Behind the impeller of a sand pump, slurry scours the rear wall. Design the replaceable wall that takes this wear, and let it also centre the pump casing.

Datum: the shaft's axis and the front face of a gasket that lies on the mounting plate. The liner rests on that gasket. A bearing housing's spigot, 149.92 in diameter, comes through it. The casing slips over it with a 400 bore, which may move a little when the casing is hardened. The impeller, 390 in diameter, turns at 980 r/min, and the ribs on its back sweep a plane 27 from the datum.

Four M12 × 40 bolts, each with a bonded sealing washer under its head, come through the mounting plate from the dry side, on a 330 circle, evenly spaced astride the axes. They have used up 23.5 of their length when they reach the liner. Six a year, plus spares.

The liner is a thick ring cut by laser from wear plate of 450 HB, which resists sand as delivered and can still be milled and tapped.

It is 25 thick. That leaves 2 to the impeller's ribs, close enough for them to keep slurry moving away from the shaft, and gives as much steel to wear as the room allows.

Centring needs its two round faces true to each other, so the 150 bore and the rim are milled in one set-up. The bore fits the 149.92 spigot. The rim is 399.2, which leaves 0.8 in the casing's 400 bore for what that bore moves in hardening.

Four M12 threads on the 330 circle take the bolts from the dry side, so no bolt head stands in the sand. The threads run right through; each bolt enters 16.5 and ends 8.5 short of the wearing face. Water that creeps along the threads is stopped by the sealing washers under the heads. A worn liner is unscrewed and replaced.

The model, in build123d:

```python
"""Back liner. Its rim centres the casing on the bearing housing's spigot."""

from math import cos, radians, sin
from build123d import *

back_bore = 400
liner_t = 25
liner_circle = 330
liner_screws = 4
liner_d = back_bore - 0.8  # with room for what the casing moves in hardening
housing_spigot_d = 150


def polar(r, angle, centre=(0, 0)):
    return centre[0] + r * cos(radians(angle)), centre[1] + r * sin(radians(angle))


def circle_of(d, count, start=None):
    """A bolt circle; it straddles the axes unless a start angle is given."""
    start = 180 / count if start is None else start
    return [polar(d / 2, start + 360 * k / count) for k in range(count)]


with BuildPart() as liner:
    with BuildSketch():
        Circle(liner_d / 2)
        Circle(housing_spigot_d / 2, mode=Mode.SUBTRACT)
        with Locations(*circle_of(liner_circle, liner_screws)):
            Circle(6, mode=Mode.SUBTRACT)
    extrude(amount=liner_t)

result = liner.part
```
